The stiff core of a vane is yours: 3,000 a year. Measure from the shaft's axis and the chamber's mid-width, with the blade along +y.

The chamber is 49 mm in bore and 20 mm wide, with 7 mm corner radii. A soft seal will be moulded over the core. It runs on the chamber's walls, is 23 mm over the hub, and must not peel off.

The vane slides onto a steel shaft with four straight teeth, 6 mm wide on 13.8 mm, one in line with the blade. The grooves' roots are flats 11.3 mm apart, and they reach full depth only 2.6 mm inside the chamber's front wall.

Air at up to 10 bar pushes on either face, which gives 4.2 N m and up to 700 N sideways. At each end of the swing the blade lands on a buffer that is 13 mm wide and reaches from 13 to 19.5 mm from the axis. Temperature: -10 to 60 degrees C.

A blade loaded from both faces wants ribs on both, and that shape suits moulding in PBT-GF30, parted in the blade's middle plane.

A 2 mm web fills the chamber's outline to 1.2 mm from the walls, which leaves room for the seal. Three ribs on each face, 2.6 to 2.8 mm thick, fall from 4.8 mm above the middle near the hub to 2.4 mm near the tip. At the hub, 10 bar bends them with about 1,830 N mm. Over 8 x 9²/6 = 108 mm3 that is 17 MPa. A 4 mm radius blends them into the hub.

Two slides form the bore without draft, so the teeth bear along the slots. The play is 0.05 mm and the slots' corners have a 0.8 mm radius. The splined length is 15 mm; plain mouths at both ends clear the shaft's run-out. Seven 1.4 mm holes round the web's edge anchor the seal.

CAD program (FreeCAD, mm):

```python
"""Vane core."""

import FreeCAD as App
import Part
from FreeCAD import Vector
import math

edge_break = 0.3
chamber_d = 49
chamber_w = 20
chamber_corner = 7
spline_d, spline_w = 13.8, 6
spline_root_w = 2  # a groove's root is a flat at 45 degrees, this wide and this high
end_gap = 0.2  # between a wall and a vane's hub
spline_foot = spline_w / 2 + spline_root_w  # from the axis, along a tooth, to where its flanks begin
hub_d = 20
hub_len = chamber_w - 2 * end_gap
hub_spline_len = 15  # the bore is plain beyond it, to clear the splines' run-out
spline_play = 0.05  # on a tooth's width and across the roots, before plating, without draft: each vane slides on, and its lips centre it between the walls
spline_flare, spline_flare_len = 0.3, 1  # lead-in, so that the teeth don't shave the flanks
spline_root_gap, spline_tip_gap, slot_corner_r = spline_play / 2, 0.5, 0.8  # the flanks bear over a tooth's whole height, and the roots share the air's side load
web_t, web_inset = 2, 1.2
rib_inset, rib_blend_r = 4, 4
rib_root_y, rib_root_h, rib_tip_h = 8.5, 4.8, 2.4  # the ribs' height from the blade's middle
pocket_w, pocket_pitch, pocket_end_y, pocket_fillet = 2, 4.8, 18, 0.5  # two pockets leave a rim and a middle rib
anchor_d, anchor_inset = 1.4, 2.9
draft = 1
hub_bore_r = spline_d / 2 + spline_tip_gap
rib_tip_y = chamber_d / 2 - rib_inset
rib_slope = (rib_root_h - rib_tip_h) / (rib_tip_y - rib_root_y)
draft_shift = hub_d / 2 * math.tan(math.radians(draft))  # of a drafted wall, over the ribs' full extrusion


def line(a, b):
    return Part.LineSegment(a, b).toShape()


def arc(a, b, c):
    return Part.Arc(a, b, c).toShape()


def half_section(*points):
    """A face through (radius, z) points, to be revolved about Z."""
    corners = [Vector(r, 0, z) for r, z in points]
    return Part.Face(Part.makePolygon(corners + corners[:1]))


def blade_outline(inset, x, root_y):
    """The chamber's section drawn in by inset, from root_y to its round end."""
    tip_y, side_z, r = chamber_d / 2 - inset, chamber_w / 2 - inset, chamber_corner - inset
    m = r * (1 - math.sqrt(0.5))
    p = [Vector(x, y, z) for y, z in (
        (root_y, -side_z),
        (tip_y - r, -side_z), (tip_y - m, m - side_z), (tip_y, r - side_z),
        (tip_y, side_z - r), (tip_y - m, side_z - m), (tip_y - r, side_z),
        (root_y, side_z),
    )]
    return Part.Wire([
        line(p[0], p[1]),
        arc(p[1], p[2], p[3]),
        line(p[3], p[4]),
        arc(p[4], p[5], p[6]),
        line(p[6], p[7]),
        line(p[7], p[0]),
    ])


def spline_outline(z, flare=0):
    """The hub's splined bore at z, opened by flare at its flanks and roots."""
    root = (spline_foot + spline_w / 2) / math.sqrt(2) + spline_root_gap + flare
    w = (spline_w + spline_play) / 2 + flare
    r = hub_bore_r + flare / 2
    foot = root * math.sqrt(2) - w
    # centre of a slot's corner, and the angle at which the corner meets the bore
    cy = w - slot_corner_r
    cx = math.sqrt((r - slot_corner_r) ** 2 - cy ** 2)
    end = math.atan2(cy, cx)
    mid = (end + math.pi / 2) / 2
    ex, ey = r * math.cos(end), r * math.sin(end)
    mx, my = cx + slot_corner_r * math.cos(mid), cy + slot_corner_r * math.sin(mid)
    points = [(foot, -w), (cx, -w), (mx, -my), (ex, -ey), (r, 0),
              (ex, ey), (mx, my), (cx, w), (foot, w), (w, foot)]
    edges = []
    for i in range(4):
        turn = App.Rotation(Vector(0, 0, 1), 90 * i)
        p = [turn.multVec(Vector(x, y, z)) for x, y in points]
        edges += [
            line(p[0], p[1]),
            arc(p[1], p[2], p[3]),
            arc(p[3], p[4], p[5]),
            arc(p[5], p[6], p[7]),
            line(p[7], p[8]),
            line(p[8], p[9]),
        ]
    return Part.Wire(edges)


def hub_bore():
    """The rear half of the hub's bore: straight splines, their lead-in and a plain mouth."""
    end, spline_end = hub_len / 2, hub_spline_len / 2
    r, straight = hub_bore_r + end_gap, spline_end - spline_flare_len
    splines = Part.Face(spline_outline(0)).extrude(Vector(0, 0, straight))
    lead_in = Part.makeLoft([spline_outline(straight), spline_outline(spline_end, spline_flare)], True, True)
    mouth = half_section(
        (0, spline_end), (r, spline_end), (r + end_gap / 4, end - edge_break), (r + edge_break, end), (0, end)
    ).revolve(Vector(0, 0, 0), Vector(0, 0, 1), 360)
    return splines.fuse([lead_in, mouth]).removeSplitter()


def rib_height(y):
    return rib_root_h - rib_slope * (y - rib_root_y)


def hub_cylinder():
    """The hub without its bore, its seam toward the blade."""
    hub = Part.makeCylinder(hub_d / 2, hub_len, Vector(0, 0, -hub_len / 2))
    return hub.rotated(Vector(0, 0, 0), Vector(0, 0, 1), 90)


def vane_outline():
    """The hub and the blade's ribs, seen along the axis, as a prism of the hub's length."""
    corners = [Vector(side * rib_height(y), y, -hub_len / 2)
               for side, y in ((-1, 0), (1, 0), (1, chamber_d / 2), (-1, chamber_d / 2))]
    ribs = Part.Face(Part.makePolygon(corners + corners[:1])).extrude(Vector(0, 0, hub_len))
    outline = hub_cylinder().fuse(ribs).removeSplitter()
    blends = [e for e in outline.Edges
              if abs(e.CenterOfMass.z) < 0.01 and rib_root_y / 2 < e.CenterOfMass.y < hub_d / 2]
    return outline.makeFillet(rib_blend_r, blends)


def pocket_outline(x, r):
    """A slot along Y with ends of radius r."""
    y = pocket_end_y - pocket_w / 2
    a, b, c, d = Vector(x, -y, -r), Vector(x, y, -r), Vector(x, y, r), Vector(x, -y, r)
    return Part.Wire([
        line(a, b),
        arc(b, Vector(x, y + r, 0), c),
        line(c, d),
        arc(d, Vector(x, -y - r, 0), a),
    ])


def blade_pockets():
    """The two hollows between the ribs on one face of the blade."""
    floor_x = web_t / 2
    pocket = Part.makeLoft([
        pocket_outline(floor_x, pocket_w / 2),
        pocket_outline(floor_x + hub_d / 2, pocket_w / 2 + draft_shift),
    ], True, True)
    pocket = pocket.makeFillet(pocket_fillet, [e for e in pocket.Edges if e.CenterOfMass.x < floor_x + 0.01])
    return [pocket.translated(Vector(0, 0, side * pocket_pitch / 2)) for side in (-1, 1)]


def blade_ribs():
    """The rim and the middle rib on one face of the blade, which blend into the hub and fall toward the tip."""
    ribs = Part.makeLoft([
        blade_outline(rib_inset, web_t / 2, 0),
        blade_outline(rib_inset + draft_shift, web_t / 2 + hub_d / 2, 0),
    ], True, True)
    return ribs.cut(blade_pockets()).common(vane_outline())


def anchor_spots():
    """(y, z) of the holes round the blade's edge through which the seal keys on."""
    y, z, r = chamber_d / 2 - chamber_corner, chamber_w / 2 - chamber_corner, chamber_corner - anchor_inset
    half = [(y - chamber_corner / 2, z + r)]
    half += [(y + r * math.cos(math.radians(a)), z + r * math.sin(math.radians(a))) for a in (30, 90)]
    return [(y + r, 0)] + [(y, side * z) for y, z in half for side in (-1, 1)]


web = Part.Face(blade_outline(web_inset, -web_t / 2, rib_root_y)).extrude(Vector(web_t, 0, 0))
ribs = blade_ribs()
core = hub_cylinder().fuse([web, ribs, ribs.mirror(Vector(0, 0, 0), Vector(1, 0, 0))]).removeSplitter()

anchors = [Part.makeCylinder(anchor_d / 2, web_t, Vector(-web_t / 2, y, z), Vector(1, 0, 0))
           for y, z in anchor_spots()]
core = core.cut(anchors)

bore = hub_bore()
core = core.cut([bore, bore.mirror(Vector(0, 0, 0), Vector(0, 0, 1))])

result = core.removeSplitter()
Part.show(result)
```
